Carries the soft tyre of a floor robot's drive wheel and joins it to the axle. Datum: the wheel's mid-plane on its axis, +z toward the gear case; mm.
- Tyre: 65 outside, 16 wide, of thermoplastic elastomer, moulded straight on to this part.
- Axle: 5.96 across, with one flat 2.3 from its centre between z −4 and 6.5. It ends at z −4, with an M3 thread 7.5 deep.
- The axle's bush begins at z 6.8 and must not be rubbed. The axle can slide 0.5 toward the gear case before its far end meets the case's cover.
- Torque: 0.11 N m running, 0.5 N m for a moment when stalled.
- Radial load: up to 66 N, when somebody leans on the robot.
- The wheel must come off the axle for repair.
- Needed: 200,000 a year, at low cost.

ABS is cheap, moulds accurately and takes an overmoulded TPE tyre. At 53 mm across, the hub leaves 6 mm of soft tyre all round.

The body is a 1.6 mm web in the mid-plane with a rim on both sides, so the mould parts in the middle and each half releases. Six radial ribs, 1.2 mm thick, stand on each side of the web and carry the radial load from rim to boss.

The D-shaped bore is 10.1 mm deep and 6.0 mm across. At its blind end a 1.6 mm floor takes the M3 screw's head and rests on the axle's end. The boss ends at z 6.1, 0.7 mm short of the bush. A push from the side can slide the axle by 0.5 mm, which leaves 0.2 mm; with a gap of only 0.3 mm the boss would rub.

With full contact, the pressure at the flat's edge would peak near 9 MPa in running and 41 MPa when stalled. The second is close to what ABS bears, about 45 MPa, so the bore has no draft: it is 2.32 mm from centre to flat over its whole length. With a draft of 0.6° the flat would have 0.02 mm of play at the blind end and 0.13 mm at the mouth, so the contact would fade along the bore and the stalled peak about double, to some 80 MPa. The bore's core is polished lengthwise, and a sleeve ejector pushes the boss off it. The 0.02 mm of play that is left keeps the middle of the flat from bearing and lifts the stalled peak to about 50 MPa. The ABS thus yields a little at the flat's edge, until more of the flat bears. With 45 MPa all over its loaded half, 1.9 mm wide and 10.1 mm long, the flat carries 45 × 10.1 × 1.9² / 2 = 820 N mm, or 0.8 N m, so this bore bears the stalled 0.5 N m. Its edge is still at the limit, and harder stalls would work the wheel loose, so the motor's current limit must hold every stall to 0.5 N m.

CAD program (build123d, mm):

```python
"""Wheel hub. Its middle on z = 0, the axle toward +z."""

from build123d import *

THIN = 1.6
DRAFT = 0.6
CORNER_R = 0.8
CLEAR_D = 3.2
TYRE_W = 16
TRACK = 230
HUB_D = 53
CASE_Y = 124.5
BUSH_W = (-2.7, 11.4)
AXLE_D = 6
AXLE_W = (-13.5, 15.9)
AXLE_FLAT = 2.3
AXLE_PLAY = 0.04


def rect(x0, x1, y0, y1, r=0):
    with BuildSketch() as s:
        with Locations(((x0 + x1) / 2, (y0 + y1) / 2)):
            if r:
                RectangleRounded(abs(x1 - x0), abs(y1 - y0), r)
            else:
                Rectangle(abs(x1 - x0), abs(y1 - y0))
    return s.sketch


def pad(at, length, width, r=0, turn=0):
    """A rectangle about a point."""
    return Pos(*at) * Rot(Z=turn) * rect(-length / 2, length / 2, -width / 2, width / 2, r)


def discs(points, d):
    with BuildSketch() as s:
        with Locations(*points):
            Circle(d / 2)
    return s.sketch


def prisms(outlines, z0, z1, draft=DRAFT, on=Plane.XY, r=0):
    """Solids that have the outlines at z0 and draw in by the draft toward z1, where their edges are rounded with r."""
    faces = [f for s in (outlines if isinstance(outlines, list) else [outlines]) for f in s.faces()]
    faces = [f if f.normal_at().Z > 0 else -f for f in faces]
    rise = (0, 0, abs(z1 - z0))
    solids = [Solid.extrude_taper(f, rise, draft) if draft else Solid.extrude(f, rise) for f in faces]
    if r:
        solids = [s.fillet(r, max(s.faces(), key=lambda f: abs(f.center().Z)).edges()) for s in solids]
    return [on.offset(z0) * (s if (s.center().Z > 0) == (z1 > z0) else s.mirror(Plane.XY)) for s in solids]


def boss(outlines, z0, z1, draft=DRAFT, on=Plane.XY, r=0):
    """Feature: extrudes the sketches from z0 to z1, with draft; r rounds its end."""
    add(prisms(outlines, z0, z1, draft, on, r))


def pocket(outlines, z0, z1, draft=DRAFT, on=Plane.XY, r=0):
    """Feature: cuts the sketches from their mouth at z0 to their floor at z1, with draft; r rounds the floor's corners."""
    add(prisms(outlines, z0, z1, draft, on, r), mode=Mode.SUBTRACT)


def holes(points, d, z0, z1, on=Plane.XY):
    """Feature: plain cored holes."""
    pocket(discs(points, d), z0, z1, 0, on)


def d_bore(grow):
    return discs([(0, 0)], AXLE_D - AXLE_PLAY + 2 * grow) & rect(-5, 5, -5, AXLE_FLAT + grow)


half, mid = TYRE_W / 2, TRACK / 2 - CASE_Y
end, face = AXLE_W[0] - mid, BUSH_W[0] - 0.7 - mid  # the axle can slide 0.5 toward the gear case
with BuildPart() as p:
    for s in (1, -1):
        boss(discs([(0, 0)], HUB_D), 0, s * half)
        pocket(discs([(0, 0)], HUB_D - 3.6), s * half, s * THIN / 2, r=CORNER_R)
        boss([pad((0, 0), HUB_D - 2, 1.2, 0, 60 * k) for k in range(3)], 0, s * 4.5)
    boss(discs([(0, 0)], AXLE_D + 4.4), 0, face)
    boss(discs([(0, 0)], AXLE_D + 4.4), 0, end - THIN)
    pocket(d_bore(0.02), face, end, 0)  # undrafted, so that the axle's flat bears over the whole length
    holes([(0, 0)], CLEAR_D, end - THIN, end)

result = p.part
```
